A belt drive in the side of a robot's shoulder must be closed against dust and splashes, yet opened for belt changes. Measure x forward and z up from the base axis at the table, and y outward from the middle plane. The cheek's flat seat lies at y = 94 mm and takes a foam seal 1 mm thick when closed; a steel ring round each screw keeps that gap. It rounds the shoulder axis (x 50, z 400) at about 77 mm radius and runs down to a ledge at z = 212 mm, where it is about 160 mm wide. Pulleys and shaft ends reach y = 115.5 mm. When the upper arm lies back, its rounded end, 100 mm across at this level, stops with its centre at x −99, z 344. The outside should continue the shoulder's curved surface. 300 a year.

The cover is a shallow, doubly curved shell with no load but its seal. At 300 a year a sand casting in A356 gives that shape from a pattern; bent sheet could not follow the curves.

The wall is 3.5 mm. The crown stands at y = 121 mm, so its inside is at 117.5 and clears the shaft ends by 2 mm. The surface has draft and rounds over toward the crown, which lets the pattern leave the sand and carries on the shoulder's form.

The rim is milled flat at y = 95 mm, which leaves the 1 mm for the seal. The lower edge stops 0.8 mm above the ledge, so the cover bears on its rim alone.

Six M4 screws hold it. Each passes a lug 4.5 mm thick at the bottom of an 8 mm notch that opens outward, so the heads lie inside the outline and a straight key reaches them.

The part in build123d (millimetres):

```python
"""Near shoulder cover. It closes the robot's right side, where y is negative here: the brief's y = 95 is y = -95."""

from functools import cache
from math import ceil, cos, radians, sin, tan
from typing import NamedTuple
from build123d import *

def polar(r, angle, u=0, v=0):
    return u + r * cos(radians(angle)), v + r * sin(radians(angle))


J2_AT = (50, 400)  # the shoulder axis: forward of the base axis, and above the table
COVER_WALL = 3.5
STOCK = 2
DRAFT = 2
SEAM_GAP = 1
PITCH = {3: 0.5, 4: 0.7, 5: 0.8, 6: 1, 8: 1.25, 10: 1.5}
CLEAR = {3: 3.4, 4: 4.5, 5: 5.5, 6: 6.6, 8: 9, 10: 11, 12: 13.5}
COVER_LUG = 4.5


def arc(x, z, radius, start, end, edge, full):
    """Outline rows along an arc. A row is x, z, the outline's heading there, how far the rounded edge reaches in, and how full it is (0.7 an ellipse, 2 nearly square)."""
    steps = ceil((end - start) / 75)
    return [(*polar(radius, a, x, z), a + 90, edge, full) for a in (start + (end - start) * k / steps for k in range(steps + 1))]


SHOULDER_HALF, SHOULDER_FOOT, SHOULDER_SEAM = 121, 195.5, 94
SHOULDER_ROWS = [(121, 190, 90, 110, 0.72), (108, 285, 92, 56, 1.15), *arc(*J2_AT, 85, -18, 120, 38, 1.9), (*polar(85, 164, *J2_AT), 254, 28, 2.1),
                 (-49, 340, 255, 20, 2.4), (-73, 281, 245, 34, 1.75), (-121, 190, 270, 110, 0.72), (0, 70, 0, 110, 0.72)]
SHOULDER_LEDGE = 212
SHOULDER_COVER_SCREWS = [(88, 262, 3), (112, 350), (-14, 456, -1.3), (-35, 384), (-62, 280), (-40, 205)]  # near these places of the seam
NEAR, FAR, UP, DOWN, FRONT, BACK = "-Y", "+Y", "+Z", "-Z", "+X", "-X"
WAYS = {NEAR: (0, -1, 0), FAR: (0, 1, 0), UP: (0, 0, 1), DOWN: (0, 0, -1), FRONT: (1, 0, 0), BACK: (-1, 0, 0)}


def point(side, spot, level):
    u, v = spot
    return Vector(*{"X": (0, u, v), "Y": (u, 0, v), "Z": (u, v, 0)}[side[1]]) + Vector(WAYS[side]) * level


def plane(side, spot=(0, 0), level=0):
    return Plane(point(side, spot, level), x_dir=(0, 1, 0) if side[1] == "X" else (1, 0, 0), z_dir=WAYS[side])


def at(side, spots, level):
    return [plane(side, spot, level).location for spot in spots]


def eased(outline):
    """An outline of points (radius, z) or (radius, z, chamfer), with its chamfers drawn."""
    points = []
    for before, (r, z, *size), after in zip(outline[-1:] + outline[:-1], outline, outline[1:] + outline[:1]):
        steps = [(Vector(other[:2]) - Vector(r, z)).normalized() * size[0] for other in (before, after)] if size else [Vector()]
        points += [(r + step.X, z + step.Y) for step in steps]
    return points


def turned(outline):
    """A solid of revolution about z."""
    with BuildPart() as part:
        with BuildSketch(Plane.XZ):
            Polygon(*eased(outline), align=None)
        revolve(axis=Axis.Z)
    return part.part


def slab(side, first, second, low, high, corner=0):
    """A block between two corners and two levels."""
    middle, size = [(a + b) / 2 for a, b in zip(first, second)], [abs(a - b) for a, b in zip(first, second)]
    with BuildPart() as part:
        with BuildSketch(plane(side, middle, low)):
            RectangleRounded(*size, corner) if corner else Rectangle(*size)
        extrude(amount=high - low)
    return part.part


def bar(side, first, second, d, low, high, draft=0):
    """A block with round ends, from one spot to another."""
    flat = plane(side, level=low)
    a, b = (flat.to_local_coords(point(side, spot, low)) for spot in (first, second))
    with BuildPart() as part:
        with BuildSketch(flat):
            SlotCenterPoint((a + b) / 2, b, d)
        extrude(amount=high - low, taper=draft)
    return part.part


class Land(NamedTuple):
    """A flat between two corners. corner: the radius of a pocket's corners; without one the cutter runs out lengthwise, or crosswise. cored: a window that is cast under size."""

    name: str
    side: str
    first: tuple
    second: tuple
    top: float
    floor: float
    corner: float = 0
    crosswise: bool = False
    cored: bool = False

    def solids(self):
        return [slab(self.side, self.first, self.second, self.floor, self.top, self.corner)]


class Holes(NamedTuple):
    """Holes of kind "drill", "tap" or "ream". Under a blind thread or dowel the drill goes on."""

    name: str
    side: str
    spots: list
    d: float
    top: float
    floor: float
    kind: str = "drill"
    blind: bool = False
    pitch: float = None

    @property
    def lead(self):
        return self.pitch or PITCH[self.d]

    @property
    def drill(self):
        return round(self.d - self.lead, 2) if self.kind == "tap" else round(self.d - 0.2 * (self.kind == "ream"), 1)

    @property
    def drilled_to(self):
        return self.floor - self.blind * (2 * self.lead if self.kind == "tap" else 1)

    def solids(self):
        r, core = self.d / 2, self.drill / 2
        end = [(0, self.drilled_to - core * tan(radians(20))), (core, self.drilled_to), (core, self.floor)] if self.blind else [(0, self.floor)]
        tool = turned([*end, (r, self.floor), (r, self.top), (0, self.top)])
        return [place * tool for place in at(self.side, self.spots, 0)]


class Notches(NamedTuple):
    """Straight slots, each from its first spot to its second."""

    name: str
    side: str
    runs: list
    d: float
    top: float
    floor: float

    def solids(self):
        return [bar(self.side, *run, self.d, self.floor, self.top) for run in self.runs]


def machined(blank, features):
    with BuildPart() as part:
        add(blank)
        for feature in features:
            add(feature.solids(), mode=Mode.SUBTRACT)
    return part.part


def spans(rows, insets, y):
    """The closed outline through the rows, moved inward and laid at y, as cubic spans."""
    nodes = [(Vector(x, y, z) + Vector(-sin(radians(h)), 0, cos(radians(h))) * inset, Vector(cos(radians(h)), 0, sin(radians(h)))) for (x, z, h, *_), inset in zip(rows, insets)]
    out = []
    for (a, u), (b, v) in zip(nodes, nodes[1:] + nodes[:1]):
        handle = (b - a).length / 3 / cos(radians(u.get_angle(v)) / 4) ** 2
        out.append([a, a + u * handle, b - v * handle, b])
    return out


def pillow(rows, half, wall=0, start=0):
    """A body with the rows' outline at y = start, which rises with draft and rounds over into a flat at y = half.
    From start = 0 it has both halves. With a wall it is the room inside."""
    top = half - wall
    lean = wall + (top - start) * tan(radians(DRAFT))
    nets = [spans(rows, [wall] * len(rows), start), spans(rows, [lean] * len(rows), top), spans(rows, [max(row[3], lean + 1) for row in rows], top)]
    fullness = [(a[4], a[4], b[4], b[4]) for a, b in zip(rows, rows[1:] + rows[:1])]
    faces = [Face.make_bezier_surface([net[k] for net in nets], [[1] * 4, list(full), [1] * 4]) for k, full in enumerate(fullness)]
    rim, crown = (Face(Wire([Edge.make_bezier(*span) for span in net])) for net in (nets[0], nets[2]))
    faces.append(crown)
    return Solid(Shell(faces + ([rim] if start else [face.mirror(Plane.XZ) for face in faces])))


def outward(body, side, level):
    """What lies beyond a level."""
    return body & slab(side, (-900, -900), (900, 900), level, 900)


def drawn_end(side, level, half):
    """All that lies short of an end face, with stock on it that slopes away from the parting at y = 0."""
    with BuildPart() as part:
        with BuildSketch(Plane((0, 0, 0), x_dir=WAYS[side], z_dir=Vector(WAYS[side]).cross(Vector(0, 1, 0)))):
            slope = tan(radians(1.05))
            ridge = level + 1.6 + half * slope
            Polygon((ridge, 0), (ridge - 200 * slope, 200), (level - 900, 200), (level - 900, -200), (ridge - 200 * slope, -200), align=None)
        extrude(amount=600, both=True)
    return part.part


def rim_of(cover, side):
    return cover.faces().sort_by(Axis((0, 0, 0), WAYS[side]))[0]


def seam_screws(body, side, level, near, m, margin=3.8):
    """The screws of a cover: each stands just inside the seam's outline, nearest to a given spot, with its notch running outward.
    A third number sets it deeper, where the cover runs out flat, or further out, where the rim is narrow."""
    outline = rim_of(outward(body, side, level), side).outer_wire()
    middle, runs = outline.bounding_box().center(), []
    for u, v, *deeper in near:
        spot = u, v
        edge = outline.edges().sort_by_distance(point(side, spot, level))[0]
        on = edge.closest_points(point(side, spot, level))[0]
        out = edge.tangent_at(on).cross(Vector(WAYS[side]))
        out *= 1 if out.dot(on - middle) > 0 else -1
        runs.append([tuple(round(c, 1) for c, axis in zip(on + out * reach, "XYZ") if axis != side[1]) for reach in (-CLEAR[m] / 2 - margin - sum(deeper), m + 2)])
    return runs


@cache
def shoulder_skin():
    with BuildPart() as part:
        add(pillow(SHOULDER_ROWS, SHOULDER_HALF))
        add(drawn_end(DOWN, -SHOULDER_FOOT, SHOULDER_HALF), mode=Mode.INTERSECT)
        add(turned([(0, SHOULDER_FOOT - 5), (SHOULDER_HALF - 9, SHOULDER_FOOT - 5), (SHOULDER_HALF + 6, SHOULDER_FOOT + 10), (400, 500), (0, 500)]), mode=Mode.INTERSECT)  # the eased lower edge
    return part.solid()


def above_ledge(side, level, z, lean):
    """All beyond a level on one side and over a ledge at z, which rises outward by lean."""
    with BuildPart() as part:
        with BuildSketch(Plane.YZ):
            way = WAYS[side][1]
            Polygon((way * level, z), (way * (level + 40), z + 40 * tan(radians(lean))), (way * (level + 40), 600), (way * level, 600), align=None)
        extrude(amount=200, both=True)
    return part.part


@cache
def shoulder_cover_runs():
    return seam_screws(outward(pillow(SHOULDER_ROWS, SHOULDER_HALF), UP, SHOULDER_LEDGE + 1), NEAR, SHOULDER_SEAM + SEAM_GAP, SHOULDER_COVER_SCREWS, 4)


def cover_mould(skin, room, side, seam, runs, m):
    """A cover as cast: its outside with stock on the rim, and its room, which leaves a lug at each screw."""
    return skin, room.cut(*(bar(side, *run, CLEAR[m] + 7.5, seam - 5, seam + 40, -DRAFT) for run in runs))


def hollowed(outside, room):
    return outside.cut(room)


def cover_features(side, seam, runs, m, first, second):
    rim, other = seam + SEAM_GAP, {NEAR: FAR, FAR: NEAR, BACK: FRONT}[side]
    return [
        Land("rim", other, first, second, STOCK + 0.5 - rim, -rim),
        Holes("screw holes", other, [run[0] for run in runs], CLEAR[m], 0.2 - rim, -rim - COVER_LUG - 0.5),
        Notches("screw notches", side, runs, 2 * m, rim + (27 if m == 4 else 22), rim + COVER_LUG),
    ]


@cache
def shoulder_cover_casting(side):
    level = SHOULDER_SEAM + SEAM_GAP - STOCK
    skin = shoulder_skin() & above_ledge(side, level, SHOULDER_LEDGE + 0.8, DRAFT)
    room = pillow(SHOULDER_ROWS, SHOULDER_HALF, COVER_WALL) & above_ledge(side, level - 1, SHOULDER_LEDGE + 0.8 + COVER_WALL, DRAFT)
    return cover_mould(skin, room, side, SHOULDER_SEAM, shoulder_cover_runs(), 4)


def shoulder_cover_features(side):
    return cover_features(side, SHOULDER_SEAM, shoulder_cover_runs(), 4, (-100, 205), (140, 490))


@cache
def make_near_shoulder_cover():
    return machined(hollowed(*shoulder_cover_casting(NEAR)), shoulder_cover_features(NEAR))


result = make_near_shoulder_cover()
```
